End cap of a static bar, 34 mm wide, carrying the tilt pivot and the air inlet. Distances run outward from the housing's end face, heights from the bar's underside.
- Housing: from height 12 to 58; four 2.9 mm tapping screws, 5.5 mm heads, at ±12.6 mm, height 21.7, and ±11.7 mm, height 52.5.
- Below the housing an air rail of the same outline ends at -37; the cap must fill that gap.
- Inlet pipe: 13 mm hexagon at height 10, standing out past the cap. Its 15 mm collar bears at -5.5 with 28 N outward.
- Pivot: M5 screw at height 38, pulling 700 N on a square nut 12 × 12 × 4 mm that must neither turn nor fall out.
- A swivel plate lies on the outer face at 6, keyed by two 4.5 mm dowels, 2.3 mm long, at ±4 mm, height 51.5.
- 5,000 a year.

I mould it in PC-ABS V0, with every feature drawn along the bar so that a two-part mould is enough.

The end plate is 2.3 mm thick. A hollow foot with 2 mm walls runs back 36.5 mm under the housing and stops 0.5 mm short of the rail, which allows for scatter in length.

The pivot nut sits in a 12.4 mm square pocket that keeps it from turning. Outside it 3 mm of plastic takes the pull: 700 N over about 122 mm² is 5.7 MPa. The pocket's rim is staked over the nut at two places.

A hexagonal boss, 13.4 mm across flats inside, guides the inlet pipe and ends at -5.5, where the collar bears. Screw heads sit in recesses 3 mm deep, clear of the swivel plate. Two 4.7 mm holes take its dowels.

The part in build123d (millimetres):

```python
"""Left cap. Z runs outward from the housing's end face; Y runs up, with the bar's underside at Y = 10."""

from math import radians, tan
from build123d import *

WALL, DRAFT, PLAY = 2, 0.6, 0.2
SEAM = 0.5  # gap round the rail, for the scatter of saw, extruder and weld
CUT, ASIDE = Mode.SUBTRACT, Mode.PRIVATE
UP = (Align.CENTER, Align.CENTER, Align.MIN)
BAR_L, CAP_T = 554, 6
HOUSING_L = BAR_L - 2 * CAP_T
WIDTH = 34
SIDE = WIDTH / 2
RAIL_Z, SEAM_Z, EAVE_Z, TOP_Z = 10, 22, 63, 68
RAIL_BEVEL, ROOF_BEVEL, CORNER_R = 6, 5, 4
GROOVE_Z, GROOVE_W, GROOVE_DEEP = 54.5, 4, 1
LOW_PORT = (12.6, 31.7)
HIGH_PORT = (11.7, 62.5)
PORTS = [(s * y, z) for y, z in (LOW_PORT, HIGH_PORT) for s in (-1, 1)]
PITCH = 60
FIRST = 24
MANIFOLD_L = 4 * PITCH
MANIFOLDS = [-3.5 * PITCH - FIRST + MANIFOLD_L * i for i in range(2)]
RAIL_ENDS = (MANIFOLDS[0], MANIFOLDS[1] + MANIFOLD_L)
AIR_Z = 20
PIPE_AF = 13
PLUG_D = 11
PLUG_L = 3
CAP_PLATE, CAP_R, BOSS_DEEP, SCREW_SEAT, NUT_SEAT = 2.3, 2.5, 5.5, 3, 3  # bosses and seats
LEFT_FOOT, RIGHT_FOOT = (HOUSING_L / 2 - abs(x) - SEAM for x in RAIL_ENDS)
PIVOT_Z = 48
PIVOT_HOLE = 5.3
STOP_D = 4.5
DOWELS = [(s * 4, PIVOT_Z + 13.5) for s in (-1, 1)]
NUT_W, NUT_H, NUT_BOSS, STAKE_D, STAKE_H = 12, 4, 3.3, 3.2, 1.5
STAKES = [(0, PIVOT_Z + s * (NUT_W / 2 + 0.5)) for s in (-1, 1)]


def drafted(sketch, plane, length, mode=Mode.ADD, angle=DRAFT):
    """Extrudes a sketch from a plane, narrowing by the mould's draft."""
    prisms = extrude(sketch.sketch, length, dir=(0, 0, 1), mode=ASIDE).solids()
    add([plane * p.draft(p.faces().filter_by(Plane.XY, reverse=True), Plane.XY, angle) for p in prisms], mode=mode)


def rising(z):
    return Plane.XY.offset(z)


def falling(z):
    return Plane((0, 0, z), (-1, 0, 0), (0, 0, -1))


def pins(places, d, root, tip, mode=Mode.ADD):
    """Drafted round bosses or cored holes, d across at the root."""
    length = abs(tip - root)
    with Locations(*[Location((x, y, root), (0 if tip > root else 180, 0, 0)) for x, y in places]):
        Cone(d / 2, d / 2 - length * tan(radians(DRAFT)), length, align=UP, mode=mode)


def rounds(places, d, low, high, mode=Mode.ADD):
    """Parallel round pegs or seats."""
    with Locations(*[(x, y, low) for x, y in places]):
        Cylinder(d / 2, high - low, align=UP, mode=mode)


def section(inset=0, low=RAIL_Z, high=TOP_Z):
    """The outline that housing, rail and caps share."""
    half = [(SIDE - RAIL_BEVEL, RAIL_Z), (SIDE, RAIL_Z + RAIL_BEVEL), (SIDE, EAVE_Z), (SIDE - ROOF_BEVEL, TOP_Z)]
    with BuildSketch(mode=ASIDE) as s:
        Polygon(*half, *[(-y, z) for y, z in half[::-1]], align=None)
        if inset:
            offset(amount=-inset, kind=Kind.INTERSECTION)
        fillet(s.vertices(), CORNER_R - inset)
        with Locations((0, (low + high) / 2)):
            Rectangle(2 * WIDTH, high - low, mode=Mode.INTERSECT)
    return s


def grooves():
    """The side grooves, in which a middle hanger may grip."""
    root, top = SIDE - GROOVE_DEEP, GROOVE_Z + GROOVE_W
    with BuildSketch(mode=ASIDE) as s:
        Polygon((root, GROOVE_Z + 0.5), (SIDE + 1, GROOVE_Z - 0.5), (SIDE + 1, top), (root, top), align=None)
        mirror(about=Plane.YZ)
    return s.sketch


def housing_room(foot):
    """What the housing takes up above a cap's foot."""
    rim, top = SEAM_Z - 0.3, 2 * TOP_Z
    with BuildPart() as part:
        with BuildSketch(Plane.YZ):
            Polygon((rim, 0), (rim - foot * tan(radians(DRAFT)), -foot), (top, -foot), (top, 0), align=None)
        extrude(amount=WIDTH, both=True)
    return part.part


staked = True
foot = LEFT_FOOT
inlet = True
staked = staked

plate_z = CAP_T - CAP_PLATE
deep = BOSS_DEEP if inlet else foot - PLUG_L
with BuildPart() as part:
    drafted(section(), rising(-foot), foot + CAP_T)
    fillet(part.edges().group_by(Axis.Z)[-1], CAP_R)
    with BuildPart(mode=CUT):
        drafted(section(WALL), rising(-foot), foot + plate_z)
        pins(PORTS, 9, plate_z, 0, CUT)
    add(housing_room(foot), mode=CUT)
    with BuildSketch(mode=ASIDE) as pivot, Locations((0, PIVOT_Z)):
        RectangleRounded(NUT_W + 2 * (PLAY + WALL), NUT_W + 2 * (PLAY + WALL), WALL)
    drafted(pivot, falling(plate_z), plate_z + NUT_BOSS)
    with BuildSketch(mode=ASIDE) as seat, Locations((0, AIR_Z)):
        if inlet:
            RegularPolygon(PIPE_AF / 2 + PLAY, 6, major_radius=False)
        else:
            Circle(PLUG_D / 2 - 1.5)
    with BuildSketch(mode=ASIDE) as boss:
        offset(seat.sketch, WALL - PLAY)
        if not inlet:
            with Locations((0, RAIL_Z + 1.2)):  # a rib ties it to the foot
                Rectangle(WALL, AIR_Z - RAIL_Z, align=(Align.CENTER, Align.MIN))
    drafted(boss, falling(plate_z), plate_z + deep)
    drafted(seat, rising(-deep), plate_z + deep, CUT)
    extrude(grooves(), CAP_T, dir=(0, 0, 1), mode=CUT)
    rounds(PORTS, 3.2, 0, SCREW_SEAT, CUT)
    pins(PORTS, 6, CAP_T, SCREW_SEAT, CUT)
    rounds(DOWELS, STOP_D + PLAY, plate_z, CAP_T, CUT)
    rounds([(0, PIVOT_Z)], PIVOT_HOLE, 0, CAP_T, CUT)
    with BuildSketch(mode=ASIDE) as nut, Locations((0, PIVOT_Z)):
        Rectangle(NUT_W + 2 * PLAY, NUT_W + 2 * PLAY)
    drafted(nut, rising(-NUT_BOSS), NUT_BOSS + NUT_SEAT, CUT)
    if staked:  # the boss's rim is pushed in over the nut at two places
        rounds(STAKES, STAKE_D, -NUT_BOSS, NUT_SEAT - NUT_H, CUT)
        rounds(STAKES, STAKE_D, NUT_SEAT - NUT_H - STAKE_H, NUT_SEAT - NUT_H)
    if inlet:
        extrude(rising(plate_z) * seat.sketch, CAP_PLATE, mode=CUT)

result = part.part
```
